- Carries a lamp from its hook, and folds down for storage.
- Datum: the pivot line. Two fixed ears of 3.5 mm wire hold the part there, 36.5 mm to either side of the lamp's axis. The ears are closed loops.
- A hook of 4 mm wire joins the middle of this part.
- The valve knob's top is 40 mm above the datum, or 43 mm with the valve wide open, with 8.75 mm radius. Fingers need at least 20 mm round it when the lamp hangs.
- The tank's lid, 36 mm in radius, lies just below the pivots. The part rests against its rim when folded, on the side away from the burner.
- Load: 20 N at the middle, lamp full.
- Must turn freely when muddy and wet.
- Yearly number: 200.

The reach over the knob sets the length. From the eyes' centres to the crossbar is 71 mm. With the lamp hanging and the valve wide open, that leaves about 27 mm between the bar and the knob's edge.

The part is 3.5 mm S355 steel wire. Taken as a simple beam between the pivots, the crossbar sees 20 × 73 / 4 = 365 N mm, or 87 MPa on a 4.2 mm³ section. That is a quarter of yield.

The ears are closed, so the eyes are bent open and closed through them with pliers. Each eye is 7 mm inside on a 3.5 mm wire, loose enough to turn with mud in it. A kink beside each eye brings the leg in line with its centre. The legs stand 36.5 mm out, so they come to rest on the lid's rim.

After the hook is welded on, the wire is phosphated and oiled against mine water.

The model, in CadQuery:

```python
"""Bail."""

from math import cos, radians, sin, tan
import cadquery as cq

wire_d = 3.5
pivot_y = 36.5
eye_r = 5.25
eye_wrap = 290
eye_kink = 25
kink_r = 8
bail_l = 71
bail_r = 24


def polar(r, angle):
    return cq.Vector(r * cos(radians(angle)), 0, r * sin(radians(angle)))


def bail_path():
    """About the eyes' axis, legs along x."""
    start, kink = 90 - eye_kink, eye_r / sin(radians(eye_kink))
    side = cq.Vector(0, -pivot_y, 0)
    kink_end = kink + kink_r * tan(radians(eye_kink / 2))
    kink_center = side + cq.Vector(kink_end, 0, kink_r)
    corner_center = cq.Vector(bail_l - bail_r, bail_r - pivot_y, 0)

    # Three points for each arc: eye, kink and corner
    half = [side + polar(eye_r, start + part * eye_wrap) for part in (1, 0.5, 0)]
    half += [kink_center + polar(kink_r, -90 - part * eye_kink) for part in (1, 0.5, 0)]
    half += [
        corner_center + cq.Vector(bail_r * cos(radians(a)), bail_r * sin(radians(a)), 0)
        for a in (-90, -45, 0)
    ]
    points = half + [cq.Vector(p.x, -p.y, p.z) for p in reversed(half)]

    edges = []
    for i in range(0, len(points), 3):
        if i:
            edges.append(cq.Edge.makeLine(points[i - 1], points[i]))
        edges.append(cq.Edge.makeThreePointArc(*points[i:i + 3]))
    return cq.Wire.assembleEdges(edges)


path = bail_path()
eye_end = 90 - eye_kink + eye_wrap

result = (
    cq.Workplane(
        cq.Plane(
            origin=polar(eye_r, eye_end) - cq.Vector(0, pivot_y, 0),
            xDir=(0, 1, 0),
            normal=polar(1, eye_end - 90),
        )
    )
    .circle(wire_d / 2)
    .sweep(path)
)
```
